Design the link between the spring coupling and the yoke of a vacuum valve. Behind it is a cup, 12 mm outside, whose front face is the datum and whose mouth has an M10 × 0.75 thread 6 mm deep. Inside the cup, a drive shaft's flat 9 mm head must meet the link 5 mm behind the datum, because that position sets the preload of the spring under the head. In front, the yoke's rear face stands 5 mm from the datum; it is 6 mm thick with an M4 thread through it. To open the valve the head pushes on the link, with up to 390 N if the valve has stuck. To shut it the cup pulls back with 24 N. The link moves 5 mm with the valve, in ultra-high vacuum at some 400 °C. Assemblers tighten it with a 2 mm pin from below. Annual quantity: 40.

Apart from one cross hole, this link is round and on one axis, so it is turned from stainless 304L bar, which is clean enough for the vacuum and strong enough here.

The rear end is an M10 × 0.75 plug 5 mm long. It closes the cup, and its flat end takes the push from the shaft's head directly, so opening never works through the spring. A 12 mm collar stops on the cup's face and fixes how deep the plug goes, which fixes the spring's preload.

A 6 mm neck fills the distance to the yoke. Its shoulder carries the push: 390 N on the ring between 6 and 4 mm is 25 MPa. The M4 end is 7 mm long, enough to pass right through the yoke, and only has to carry the 24 N pull. A 2 mm cross hole in the neck, 3.5 mm deep, takes the tightening pin.

The part in CadQuery (millimetres):

```python
"""Stem. The collar's face on the cup is z = 0."""

from math import radians, tan
import cadquery as cq

PITCH = {2: 0.4, 2.5: 0.45, 3: 0.5, 4: 0.7}  # metric coarse
YOKE_Z = 49
YOKE_T = 6
COUPLING_Z, COUPLING_D, COUPLING_L = 25, 12, 19
STEM_D = 6
COLLAR_T = 1
PLUG_D, PLUG_PITCH, PLUG_L = 10, 0.75, 5
TOMMY_D, TOMMY_Z, TOMMY_DEPTH = 2, 3, 3.5  # cup and stem are tightened by holes in their undersides
STEM_L = YOKE_Z - COUPLING_Z - COUPLING_L


def section(*corners):
    """The half section of a round piece, from (diameter, z) corners."""
    return cq.Workplane("XZ").polyline([(d / 2, z) for d, z in corners]).close()


def point(d):
    """The length of a 118 degree drill point."""
    return d / 2 / tan(radians(59))


def drilled(d, depth):
    return section((0, 0), (d, 0), (d, -depth), (0, -depth - point(d))).revolve(360, (0, 0, 0), (0, 1, 0))


def relief(pitch):
    return max(2 * pitch, 1.1)


def stud(d, pitch, shoulder, tip):
    """A male thread from its relief at the shoulder to its chamfered tip."""
    way, root = 1 if tip > shoulder else -1, d - 1.3 * pitch
    start = shoulder + way * relief(pitch)
    return [(root, shoulder), (root, start), (d, start), (d, tip - way * 0.65 * pitch), (root, tip)]


tip = STEM_L + YOKE_T + 1
stem = section(
    (0, -PLUG_L), *reversed(stud(PLUG_D, PLUG_PITCH, 0, -PLUG_L)), (COUPLING_D, 0), (COUPLING_D, COLLAR_T),
    (STEM_D, COLLAR_T), (STEM_D, STEM_L), *stud(4, PITCH[4], STEM_L, tip), (0, tip),
).revolve(360, (0, 0, 0), (0, 1, 0))

stem_tommy = (
    drilled(TOMMY_D, TOMMY_DEPTH)
    .rotate((0, 0, 0), (1, 0, 0), 90)
    .translate((0, -STEM_D / 2, TOMMY_Z))
)

result = stem.cut(stem_tommy)
```
